A no-volt release holds its contacts closed with a small AC magnet. This piece closes the magnet's circuit and is carried by the moving contact carrier.

- Poles: two, each 8.5 mm long and 8.4 mm wide, centred 7.8 mm either side of the middle, ground flat in one plane. Peak flux 1.33 T at 50 Hz. A copper shading ring round 5.2 mm of each pole's length, 0.3 mm below the face, keeps up the pull while the main flux passes through zero.
- Carrier: a window 8.7 mm wide and 7.7 mm deep holds the piece at its middle, loosely, so that it can settle on both poles.
- Chamber: 24.6 mm long at its narrowest; its walls are the only guide endwise.
- It travels 4 mm and lands on the poles under a thumb's push, 100 N at worst.
- Springs of 26 N pull it off. It must let go when the coil loses its supply and not stick by remanence.
- 50,000 a year.

Alternating flux would heat a solid bar, so it is a stack of 0.35 mm electrical steel, 24 sheets making 8.4 mm, stamped and interlocked in the die.

It is 24.2 mm long. That covers the outer edges of the poles, which are 24.1 mm apart, and leaves about 0.4 mm in the chamber. With 7.5 mm of depth it has a little less section than a pole, so the flux rises to 1.33 x 8.5 / 7.5 = 1.51 T, which this steel still carries. The depth also leaves 0.2 mm of float in the carrier's window, and the piece can lie flat on both poles.

The face is ground, because any air gap costs holding force. Yet bare steel on bare steel could stay stuck after the supply has gone. High-phosphorus electroless nickel, 8 µm thick and non-magnetic, keeps a small fixed gap at each pole and also protects the steel from rust.

The model, in OpenSCAD:

```openscad
// Armature. Its non-magnetic plating is the residual gap; a wider one would spoil the shading.

$fn = 96;

STACK = 8.4;
ARMATURE_T = 7.5;
ARMATURE_L = 24.2;

module armature() {
    translate([-STACK / 2, -ARMATURE_L / 2, -ARMATURE_T])
        cube([STACK, ARMATURE_L, ARMATURE_T]);
}

armature();
```
